- Purpose: gives a round turret tube a flat mounting face for an air reservoir on one side and a valve cabinet on the other.
- Datum: the tube's axis. The tube is 200 mm outside.
- The equipment's mounting plane lies 135 mm from the axis.
- Each unit hangs on four M8 screws, 230 mm apart across and 315 mm apart in height. One part serves one row of two screws, which reach up to 14 mm past the mounting plane.
- Each unit weighs up to 20 kg and turns with the turret at walking pace.
- 800 a year.

Each unit needs two flat seats on a round tube, and the load is small: 20 kg over two saddles is about 100 N each. A flat plate on edge does this without bending or machining a block. It is laser-cut from 15 mm S235 and welded to the tube.

The 100 mm radius wraps about 90° of the tube, which gives a long weld and centres the plate. The arms spread to 260 mm so that the screws at ±115 mm have metal round them, and their undersides slope away where nothing is carried.

The M8 threads go into the plate's edge, 18 mm deep. That sets the thickness: 15 mm leaves 3.5 mm on each side of the thread. They are tapped in the flat blank, where the edge is easy to reach.

The part in CadQuery (millimetres):

```python
"""Saddle."""

from math import radians, tan
import cadquery as cq

PITCH = {4: 0.7, 5: 0.8, 6: 1, 8: 1.25, 10: 1.5, 12: 1.75, 16: 2}
COLUMN_D = 200
SADDLE_T = 15
SADDLE_W = 260
SADDLE_Y = 135
SADDLE_SCREW_X = 115


def blind_thread(d, depth, point):
    """A tapped blind hole, down along -Y from point."""
    core, deep = (d - PITCH[d]) / 2, depth + 3 * PITCH[d]
    return (
        cq.Workplane("XY", origin=point)
        .polyline([(0, 0), (d / 2, 0), (d / 2, -depth), (core, -depth), (core, -deep), (0, -deep - core * tan(radians(31)))])
        .close()
        .revolve(360, (0, 0), (0, 1))
    )


w = SADDLE_W / 2
saddle = (
    cq.Workplane("XY")
    .polyline([(-w, SADDLE_Y), (-w, 100), (-85, 70), (85, 70), (w, 100), (w, SADDLE_Y)])
    .close()
    .extrude(SADDLE_T)
)
saddle = saddle.edges("|Z").edges(">>Y[-2]").fillet(5)
saddle = saddle.edges("|Z").edges(">Y").fillet(3)
saddle = saddle.cut(cq.Workplane("XY").circle(COLUMN_D / 2).extrude(SADDLE_T))
for x in (-SADDLE_SCREW_X, SADDLE_SCREW_X):
    saddle = saddle.cut(blind_thread(8, 18, (x, SADDLE_Y, SADDLE_T / 2)))

result = saddle
```
